- Carries one end of the front belt roller on a felt conveyor. The same part serves left and right.
- Datum: the roller's axis; y runs back toward the frame, z up.
- Frame: a leg's flat front face at y = 55, below z = -12. Above it, up to z = 68, is the open end of an 80 x 80 x 6 tube.
- Bearing: a flange unit on the outer face, with M14 bolts at z = ±49.5. Its ball row runs 16 mm out from that face.
- The roller's shaft is 30 mm thick where it passes. The roller comes in from the front with its shaft ends already fixed, before the bearings.
- Load: up to 2,500 N toward the frame, from felt and drive belt.
- Nothing may rise above the frame's top at z = 68.
- Dry, dusty workshop; 400 a year.

The roller can't be threaded through a closed hole, so the cheek is a C with its mouth to the front. The mouth is 36 mm high, 3 mm clear of the shaft above and below, and 12 mm radii ease its inner corners.

S235 plate, 10 mm thick, is laser-cut to the outline and welded to the frame. No bending or machining follows. The plate reaches down to z = -125 because its upper part meets only an open tube end. Below z = -12 it gets 113 mm of weld on the leg's solid face.

The bearing's load acts 21 mm beside the plate's middle. Across the bolt holes about 91 mm of plate height remains, so 2,500 N x 21 mm over 1,500 mm³ gives 35 MPa, plus 3 MPa of direct stress. The bolt holes are 15.5 mm, which leaves room to align the roller. The top edge ends at z = 67.

CAD program (build123d, mm):

```python
"""Front cheek."""

from functools import cache
from build123d import *

TUBE = 80
LEG_FIRST = 180
LEG_PITCH = 990
LEG_YS = [LEG_FIRST + k * LEG_PITCH for k in range(4)]
FRAME_FRONT, FRAME_REAR = LEG_YS[0] - TUBE / 2, LEG_YS[-1] + TUBE / 2
ROLLER_Y = 85
REAR_ROLLER_Y, TAKE_UP = 3305, 40  # the take-up lengthens the felt's loop by 1.2 %
CHEEK_T = 10
FLANGE_BOLTS = 99
CLEAR = {3: 3.4, 4: 4.5, 5: 5.5, 6: 6.6, 8: 9, 10: 11, 14: 15.5}
UP = (0, 0, 1)
RIGHT = (1, 0, 0)
BACK = (0, 1, 0)
CUT = Mode.SUBTRACT
STANDING = (Align.CENTER, Align.CENTER, Align.MIN)


def facing(point, way):
    """The place at a point whose z points that way."""
    return Plane(point, x_dir=BACK if way[0] else RIGHT, z_dir=way).location


def about(size):
    return -size / 2, size / 2


def grid(xs, ys, zs):
    return [(x, y, z) for x in xs for y in ys for z in zs]


def pegs(points, way, d, length, mode=Mode.ADD):
    with Locations(*[facing(p, way) for p in points]):
        Cylinder(d / 2, length, align=STANDING, mode=mode)


def drill(points, way, d, depth):
    pegs(points, way, d, depth, CUT)


def plane_across(axis, at):
    return {"x": Plane.YZ.offset(at), "y": Plane.XZ.offset(-at), "z": Plane.XY.offset(at)}[axis]


def outline(corners, plane):
    """A sketch through corners (u, v) or (u, v, radius)."""
    with BuildSketch(plane) as sketch:
        Polygon(*[c[:2] for c in corners], align=None)
        for u, v, r in [c for c in corners if len(c) == 3]:
            fillet(sketch.vertices().sort_by_distance((u, v, 0))[0], r)
    return sketch.sketch


def prism(corners, axis, span, mode=Mode.ADD):
    """An outline in the other two coordinates, extruded along the axis."""
    way = {"x": RIGHT, "y": BACK, "z": UP}[axis]
    extrude(outline(corners, plane_across(axis, min(span))), abs(span[1] - span[0]), dir=way, mode=mode)


def slots(centres, length, width, angle, axis, span, mode=CUT):
    with BuildSketch(plane_across(axis, min(span)), mode=Mode.PRIVATE) as sketch:
        with Locations(*centres):
            SlotOverall(length, width, rotation=angle)
    extrude(sketch.sketch, abs(span[1] - span[0]), dir={"x": RIGHT, "y": BACK, "z": UP}[axis], mode=mode)


@cache
def make_cheek(rear):
    """Carries a flange bearing; the origin is on the roller's axis, the frame toward +y. The rear one has slots for the take-up."""
    root = REAR_ROLLER_Y - FRAME_REAR if rear else FRAME_FRONT - ROLLER_Y
    throat, tip, r = (22, -TAKE_UP - 18, 17) if rear else (18, -30, 10)
    with BuildPart() as p:
        prism([(root, -125), (root, 67), (tip, 67, r), (tip, 18), (throat, 18, 12), (throat, -18, 12), (tip, -18), (tip, -72, r)], "x", (0, CHEEK_T))
        if rear:
            slots([(1.5 - TAKE_UP / 2, z) for z in about(FLANGE_BOLTS)], TAKE_UP + 3 + CLEAR[14], CLEAR[14], 0, "x", (0, CHEEK_T))
        else:
            drill(grid([0], [0], about(FLANGE_BOLTS)), RIGHT, CLEAR[14], CHEEK_T)
    return p.part


result = make_cheek(False)
```
